A glider's tip fin is held at its root by two brackets; this is the front one. It joins the rear face of a hull frame to the inboard face of the fin's plate.

Datum: the corner line where those two faces would meet. They stand 99 degrees apart. Each has two M10 threads, 45 mm from the corner and 60 mm apart along it. Frame and plate are both 12 mm thick.

Worst case, in a 10 degree sideslip: 0.45 kN square to the fin plate, together with 43 N m that tries to tip the fin sideways. The tipping moment acts across the 60 mm bolt spacing.

The fin is bolted on from below, late in assembly, with the bracket already on its frame. Salt air and some bilge water. Port and starboard need one each, so four a year.

The tipping moment gives 43 / 0.06 = 0.72 kN at each bolt. Half of the side load adds 0.23 kN, so the worse bolt carries 0.95 kN. It bends its half of the leg, 55 mm wide, with an arm of at most 45 mm: 950 x 45 / (55 x 6² / 6) = 129 MPa. 5052-H32 yields at about 190 MPa, so 6 mm is enough; 4 mm would give 290 MPa and bend.

A laser-cut strip with one bend costs little at four a year, where a milled angle would waste most of its block. This alloy bends without cracking at the 10 mm inside radius, and is anodised afterwards.

The legs are 70 mm long from the corner and 110 mm wide, which leaves 25 mm from each hole's centre to the nearest free edges. Holes of 11 mm give the M10 bolts play to line up with the fin. The piece is symmetrical along its bend, so one shape serves both sides.

The model, in build123d:

```python
"""Front fin bracket."""

import math
from build123d import *

LENGTH, SPAN, HEIGHT = 3100, 1900, 850
BASE_SWEEP = 37
FIN_LEAN = 15
FIN = {  # half thickness and chord at the tip, length of the nose, angle from the tip to the trailing and the leading edge, spar, root bolts
    "tip": dict(half=19, chord=700, nose=70, rear=39, front=13, spar=12, bolt=10),
    "centre": dict(half=12, chord=670, nose=32, rear=43, front=16, spar=10, bolt=8)}
CENTRE_FIN_TOP = 815
BRACKET_T, BRACKET_R, BRACKET_LEG, BRACKET_LENGTH, BRACKET_BOLT, BRACKET_PITCH = 6, 10, 70, 110, 45, 60
CLEAR = {3: 3.4, 4: 4.5, 5: 5.5, 6: 6.6, 8: 9, 10: 11, 12: 13, 16: 17}
UNDER = (Align.CENTER, Align.CENTER, Align.MAX)
X, Y, Z = Vector(1, 0, 0), Vector(0, 1, 0), Vector(0, 0, 1)


def sin(degrees):
    return math.sin(math.radians(degrees))


def cos(degrees):
    return math.cos(math.radians(degrees))


def facing(point, normal):
    return Plane(Vector(point), z_dir=normal).location


def folded(points, thickness, radius):
    """The section of a sheet whose middle runs through the points, with an inside radius at each bend."""
    with BuildSketch() as sketch:
        with BuildLine():
            FilletPolyline(*points, radius=radius + thickness / 2)
        trace(line_width=thickness)
    return sketch.sketch


def holes(places, d, depth=100, lead=0, point=False):
    """Cuts holes down from the places in the part that is being built, with a lead-in chamfer or the drill's point."""
    with Locations(*places):
        Cylinder(d / 2, depth, align=UNDER, mode=Mode.SUBTRACT)
        if lead:
            Cone(d / 2 - lead, d / 2 + lead, 2 * lead, align=UNDER, mode=Mode.SUBTRACT)
        if point:
            with Locations((0, 0, -depth)):
                Cone(0, d / 2, 0.3 * d, align=UNDER, mode=Mode.SUBTRACT)


UP = Vector(0, sin(BASE_SWEEP), cos(BASE_SWEEP))
AFT = Vector(0, UP.Z, -UP.Y)


def fin_plane(hand):
    """A fin's middle plane: origin at the rear of its tip, x aft along the tip, y up. hand: 1 port, -1 starboard, 0 centre."""
    size = FIN["tip" if hand else "centre"]
    edge = UP * cos(FIN_LEAN * hand) + X * sin(FIN_LEAN * hand)
    corner = Vector(hand * (SPAN / 2 - size["half"] * cos(FIN_LEAN)), LENGTH, HEIGHT)
    corner -= UP * (0 if hand else (HEIGHT - CENTRE_FIN_TOP) / UP.Z)
    return Plane(corner, x_dir=edge * cos(size["rear"]) + AFT * sin(size["rear"]), z_dir=AFT.cross(edge))


def bracket_angle(hand, rear):
    return 90 + math.degrees(math.asin(fin_plane(hand).z_dir.Y * hand)) * (1 if rear else -1)


def bracket_bolts(angle, leg):
    """The seats of the bolts in the leg on the frame (0) or on the spar (1)."""
    way, out = (Vector(cos(angle), sin(angle)), Vector(sin(angle), -cos(angle))) if leg else (X, Y)
    return [facing(way * BRACKET_BOLT + out * BRACKET_T + Z * (end * BRACKET_PITCH / 2), out) for end in (-1, 1)]


def bracket_line(angle):
    way = Vector(cos(angle), sin(angle))
    heel = Vector(BRACKET_T / 2 / math.tan(math.radians(angle / 2)), BRACKET_T / 2)
    return [heel + X * (BRACKET_LEG - heel.X), heel, heel + way * (BRACKET_LEG - heel.X)]


angle = bracket_angle(1, 0)
bolt = 10

with BuildPart() as part:
    extrude(folded(bracket_line(angle), BRACKET_T, BRACKET_R), BRACKET_LENGTH / 2, both=True)
    holes([at * Pos(0, 0, 1) for leg in (0, 1) for at in bracket_bolts(angle, leg)], CLEAR[bolt], 10)

result = part.part
```
